Under the turning head of a camera robot hang a slip ring, a home sensor and a circuit board. They need one carrier, fixed to the plate above, 100 a year.

Datum: pan axis, plate's underside; depths are downward.
- Plate: M5 threads at X ±18, Y -58.
- A worm wheel of radius 33 turns about the axis. Its sensor pin passes on radius 24.
- Sensor: M8 × 1, 45 long, face at depth 38, at X 18.4, Y -15.4, height adjustable.
- Hollow spindle: ends at depth 54, with a 10 mm rubber bush in its mouth.
- Slip ring: M3 screws at X ±17, body below its flange. Its 10 mm rotor stands 19 above the flange and must fill the bush.
- Board: 70 × 48, holes 62 × 40, upright, with its parts facing away from the wheel.
- Loads are light, but the sensor's gap is only 1 mm.

The three parts want a shelf under the spindle, an upright wall beside the wheel and a foot on the plate. One strip with two bends gives all three, so it is laser-cut, bent and tapped. The board's four holes have their centres only 3 mm from the bends, which would pull them out of round, so these are not laser-cut but drilled and tapped after bending. S235 of 4 mm keeps the sensor's gap steady and takes M3 threads directly. Zinc plating protects it.

The shelf's underside lies at depth 62. The slip ring's rotor then reaches up to depth 43, right through the bush. The shelf's top, at 58, stays 4 mm below the spindle. A 12 mm hole lets the rotor pass. The sensor stands in a plain 8.4 mm hole between two nuts, which set its height.

The wall's near face is 40 mm from the axis, 7 clear of the wheel. The strip is 76 wide to back the whole board. The foot turns outward, away from the wheel, so its two screws are reached from below.

The model, in CadQuery:

```python
"""Hanger. Hangs under the pan plate with the slip ring, the home sensor and the pan board.

Z points up along the pan axis, and the plate's underside is at Z = 560, so a depth d lies at Z = 560 - d.
"""

import math
import cadquery as cq

CLEAR = {3: 3.4, 4: 4.5, 5: 5.5, 6: 6.6, 8: 9, 10: 11}
BRACKET_T = 4
BOARD_EDGE = 4
HEAD_BOARD = (70, 48)
PAN_FACE_Z = 560
MARK_R = 24
MARK_ANGLE = 50
HANGER_Y, HANGER_Z, HANGER_SPOTS, RING_SCREW_X = -44, 498, [(-18, -58), (18, -58)], 17
PAN_BOARD_Z = 529


def polar(r, angle):
    return r * math.cos(math.radians(angle)), r * math.sin(math.radians(angle))


def corners_of(size, inset=BOARD_EDGE):
    return [(a * (size[0] / 2 - inset), b * (size[1] / 2 - inset)) for a in (-1, 1) for b in (-1, 1)]


PAN_MARK = polar(MARK_R, MARK_ANGLE - 90)
RING_SPOTS = [(s * RING_SCREW_X, 0) for s in (-1, 1)]

# The bent sheet; the inside radius is one thickness
t = BRACKET_T
part = (
    cq.Workplane("YZ")
    .moveTo(14, HANGER_Z + t)
    .lineTo(HANGER_Y + 2 * t, HANGER_Z + t)
    .tangentArcPoint((HANGER_Y + t, HANGER_Z + 2 * t), relative=False)
    .lineTo(HANGER_Y + t, PAN_FACE_Z - 2 * t)
    .tangentArcPoint((HANGER_Y - t, PAN_FACE_Z), relative=False)
    .lineTo(-70, PAN_FACE_Z)
    .lineTo(-70, PAN_FACE_Z - t)
    .lineTo(HANGER_Y - t, PAN_FACE_Z - t)
    .tangentArcPoint((HANGER_Y, PAN_FACE_Z - 2 * t), relative=False)
    .lineTo(HANGER_Y, HANGER_Z + 2 * t)
    .tangentArcPoint((HANGER_Y + 2 * t, HANGER_Z), relative=False)
    .lineTo(14, HANGER_Z)
    .close()
    .extrude(38, both=True)
)

# Screws up into the pan plate
part = (
    part.copyWorkplane(cq.Workplane("XY", origin=(0, 0, PAN_FACE_Z)))
    .pushPoints(HANGER_SPOTS)
    .circle(CLEAR[5] / 2)
    .cutBlind(-BRACKET_T)
)

# Shelf: slip ring with its screws, and the home sensor
shelf = cq.Workplane("XY", origin=(0, 0, HANGER_Z + BRACKET_T))
for spots, d in (([(0, 0)], 12), (RING_SPOTS, 3), ([PAN_MARK], 8.4)):
    part = part.copyWorkplane(shelf).pushPoints(spots).circle(d / 2).cutBlind(-BRACKET_T)

# Pan board
part = (
    part.copyWorkplane(cq.Workplane("XZ", origin=(0, HANGER_Y, PAN_BOARD_Z)))
    .pushPoints(corners_of(HEAD_BOARD))
    .circle(3 / 2)
    .cutBlind(-BRACKET_T)
)

result = part
```
